A vertical screw raises a carriage that only rests on this part, so that an obstacle can hold the carriage up. The part must also catch the carriage after 4 mm of lift-off.

Datum: screw axis, y to the rear.
- Bronze nut: body 28 mm, flange below with two M5 screws at x ±19.5.
- Two fixed 20 mm guide shafts at (±55, −6), fitted from the front after this part.
- The carriage stands on four rubber pads, 12 mm across, at x ±36 and ±74, y −6.
- Column wall at y = +25. The carriage plate spans y −27 to −33, with a window 32 mm wide and 15 high, its sill 4 mm below the top of the nut's flange.
- An inductive switch below looks up at (0, −61) and must see metal.
- Room in x: −90 to +84. At (84, 3) stands the face of a limit switch, which must see this part's end at the bottom of the travel, from 4 mm at most.
- At the bottom the part lands on rubber rings round the shafts, 32 mm across.

The drive lifts or lowers with 2,000 N at most. Dry, greased surroundings. Build rate: 400 a year.

Everything here lies in one plane, so one flat plate can carry the nut, support the pads and catch the carriage. I cut it by laser from 8 mm 5052 and tap two M5 holes for the nut's flange.

The body is 164 × 48 mm, 2 mm clear of wall, carriage and limit switch. Two slots 21 mm wide open to the front, so the shafts slide in after it, with flared mouths to lead them. The nut's hole is 28.6 mm, which lets the nut centre itself before it is screwed tight.

A tongue, 30 mm wide and 45 long, runs through the carriage's window. It has 4 mm beneath it, which sets the lift-off, and it reaches past the switch.

At 2,000 N each pad carries 500 N. Behind each slot 18.5 × 8 mm remain, which the outer pad bends by 9.5 N m and twists by 9.9: about 75 MPa together, 40% of yield. Beside the nut's hole only 8.7 and 10.7 mm of the body remain. The two pads of a side bend them over the edge of the nut's flange, 25 mm out, by 30 N m: 145 MPa, or 75% of yield, with no help counted from tongue or flange. Should the limit switch fail, the drive pulls the part down onto the rubber rings by the flange's screws. Each ring then pushes up with 1,000 N, 35.5 mm outside its screw, and the same section, counted the same way, sees 35.5 N m: 172 MPa, or 89% of yield. That holds, but it is the weakest place.

The model, in build123d:

```python
"""Lift nut block. A yoke about the screw, forked round both guide shafts. The carriage's lower bushings stand on its pads, and its tongue keeps the carriage from leaving it."""

from build123d import *

YOKE_T, YOKE_Y, YOKE_FORK = 8, (-25, 23), 21        # the lift nut's block, on which the carriage rests
TONGUE_W = 30
TONGUE_L = 45
GUIDE_PITCH = 110
SUPPORT = {16: dict(h=27, w=48, l=16, top=44, foot=8, neck=25, pitch=38, m=5), 20: dict(h=31, w=60, l=20, top=51, foot=10, neck=30, pitch=42, m=6)}     # SK16, SK20
BUSHING = {16: dict(h=19, w=50, l=44, top=38.5, across=36, along=34, m=5), 20: dict(h=21, w=54, l=50, top=42, across=40, along=40, m=6)}              # SC16UU, SC20UU
NUT = dict(body=28, l=35, flange=50, t=6, pitch=39)                 # flange nut of the lead screw
BEARING_UNIT = {"BK10": dict(h=22, l=25, bore=10, rows=(-6.5, 6.5)), "BF10": dict(h=22, l=20, bore=8, rows=(0,)), "BK12": dict(h=25, l=25, bore=12, rows=(-6.5, 6.5))}
NUT_PLAY = 0.6                                      # a lead screw's nut is centred in its block before its flange is screwed tight
GUIDE_Y, LIFT_SCREW_Y = -SUPPORT[20]["h"], -BEARING_UNIT["BK12"]["h"]                               # from the column's web
DOWN = (Align.CENTER, Align.CENTER, Align.MAX)


def holes(plane, points, d, depth=None):
    """Round holes, sunk from the plane against its normal, or right through."""
    with BuildPart(mode=Mode.PRIVATE) as drills:
        with Locations(plane), Locations(*points):
            Cylinder(d / 2, depth or 1500, align=DOWN if depth else Align.CENTER)
    return drills.part


FLANGE_SCREWS = [(side * NUT["pitch"] / 2, 0) for side in (-1, 1)]

with BuildPart() as part:
    with BuildSketch():
        with Locations((0, YOKE_Y[0])):
            RectangleRounded(GUIDE_PITCH + BUSHING[20]["w"], YOKE_Y[1] - YOKE_Y[0], 3, align=(Align.CENTER, Align.MIN))
            RectangleRounded(TONGUE_W, 2 * TONGUE_L, 3)
        with Locations((0, YOKE_Y[0])), GridLocations(GUIDE_PITCH, 0, 2, 1):
            SlotCenterToCenter(2 * (GUIDE_Y - LIFT_SCREW_Y - YOKE_Y[0]), YOKE_FORK, rotation=90, mode=Mode.SUBTRACT)
            RegularPolygon(YOKE_FORK / 2 + 2, 4, mode=Mode.SUBTRACT)              # lead-in
        Circle((NUT["body"] + NUT_PLAY) / 2, mode=Mode.SUBTRACT)
    extrude(amount=YOKE_T)
    add(holes(Plane.XY, FLANGE_SCREWS, 5), mode=Mode.SUBTRACT)

result = part.part
```
